Each rubber track of a 330 kg robot runs round wheels held between two upright plates, 90 mm apart inside. Design one plate for all four places. Positions are (along, height) in mm, the floor being height 0 and forward negative.

- M16 wheel axles: (−278, 72), (−46, 72), (234, 72).
- M16 idler axle: (407, 100), moving 40 forward and 10 aft.
- M8 posts between the plates: (−226, 116), (64, 116).
- The inner plate is carried by square tubes centred at −155, 120 and 385, height 140. With shelves at heights 124 and 156 they form closed cells, which must breathe and drain through the plate.
- A 6 mm key must reach a screw behind the plate at (−186, 156).
- The belt's inner face runs at height 20, round 52 mm radius at the front wheel and 80 at the idler.
- Load: 5 kN upward on any one axle.
- Mud and water; 120 a year.

With 5 kN on one axle, I estimate a peak of 215 MPa in the inner plate. S235 would have almost nothing in hand, so this is S355, laser-cut from 7.94 mm plate. The estimate still needs a load test.

The plate is a long beam, mostly between heights 92 and 162, with a tapered leg down to each road wheel. The legs end at height 53, which leaves 33 mm above the belt for mud to work out. Forward it rises to 178, to put metal round the key hole.

Axle holes are 16.5 mm. The idler gets a slot 66.5 mm long, which is its 50 mm of travel plus the hole. Five 12 mm holes vent and drain the tubes and the cells; the two for the cells start 1 mm above the lower shelf. The tubes have 3 mm walls, so their floors lie at height 127. Holes at the tubes' mid-height would start at 134, and each tube would keep 7 mm of water and rust. These three holes therefore sit 6 mm lower, with their centres at height 134, and start 1 mm above the tube floors. A 16 mm hole lets the key through. The outer plates don't need the vents and drains, but one profile means one cutting file and no mix-ups.

The part in CadQuery (millimetres):

```python
"""Track frame."""

import cadquery as cq
import math

T8 = 7.94
CLEAR = {3: 3.4, 4: 4.5, 5: 5.5, 6: 6.6, 8: 9, 10: 11, 12: 13.5, 16: 16.5}
EDGE_BREAK = 0.3  # on the cut edges of the panels that a hand meets
TRACK_BELT = 10
TRACK_LUG = 10
WHEEL_R = 52
IDLER_R = 80
WHEEL_Y, WHEEL_Z = (-278, -46, 234), TRACK_BELT + TRACK_LUG + WHEEL_R
IDLER_Y, IDLER_Z = 407, TRACK_BELT + TRACK_LUG + IDLER_R
SPROCKET_Y, SPROCKET_Z = -346, 186
FRAME_POSTS = [(-226, 116), (64, 116)]
KEY_HOLE = 16
STUB_Y = (-155, 120, 385)
STUB_Z = 140
SPONSON_DRAINS = [(y, STUB_Z - 9) for y in (0, 260)]
IDLER_TRAVEL = (40, 10)
TORQUE_SCREWS = [(160, -30), (160, 30)]


def outline(points, plane="XY"):
    """A closed wire through corners (u, v); a third number rounds the corner."""
    wire = cq.Workplane(plane)
    for i, (a, p, b) in enumerate(zip(points[-1:] + points[:-1], points, points[1:] + points[:1])):
        here, size = cq.Vector(*p[:2]), p[2]
        u, v = (cq.Vector(*a[:2]) - here).normalized(), (cq.Vector(*b[:2]) - here).normalized()
        half = u.getAngle(v) / 2
        back = size / math.tan(half)
        start, end = here + u * back, here + v * back
        crest = here + (u + v).normalized() * (size * (1 / math.sin(half) - 1))
        wire = wire.lineTo(start.x, start.y) if i else wire.moveTo(start.x, start.y)
        wire = wire.threePointArc((crest.x, crest.y), (end.x, end.y))
    return wire.close()


legs = [p for y in WHEEL_Y for p in ((y - 32, 92, 6), (y - 16, WHEEL_Z - 19, 15), (y + 16, WHEEL_Z - 19, 15), (y + 32, 92, 6))]
top = [(IDLER_Y + 28, 135, 14), (IDLER_Y, 162, 8), (-110, 162, 30), (-150, 178, 20), (-238, 178, 20)]
profile = [
    (WHEEL_Y[0] - 22, WHEEL_Z - 19, 18),
    *legs[2:],
    (310, 92, 6),
    (325, 82, 6),
    (IDLER_Y + 28, 82, 14),
    *top,
    (WHEEL_Y[0] - 22, 100, 20),
]

part = outline(profile, "YZ").extrude(T8)
part = part.faces("<X or >X").edges().chamfer(EDGE_BREAK)

part = (
    part.copyWorkplane(cq.Workplane("YZ", origin=(T8, 0, 0)))
    .pushPoints([(y, WHEEL_Z) for y in WHEEL_Y])
    .hole(CLEAR[16])
    .pushPoints(FRAME_POSTS)
    .hole(CLEAR[8])
    # vents and drains of the sponson, just above the floors of its tubes and cells
    .pushPoints([*[(y, STUB_Z - 6) for y in STUB_Y], *SPONSON_DRAINS])
    .hole(12)
    # way for the key to the gear case's lower torque screw
    .pushPoints([(SPROCKET_Y + TORQUE_SCREWS[0][0], SPROCKET_Z + TORQUE_SCREWS[0][1])])
    .hole(KEY_HOLE)
    .pushPoints([(IDLER_Y + (IDLER_TRAVEL[1] - IDLER_TRAVEL[0]) / 2, IDLER_Z)])
    .slot2D(sum(IDLER_TRAVEL) + CLEAR[16], CLEAR[16])
    .cutBlind(-T8)
)

result = part
```
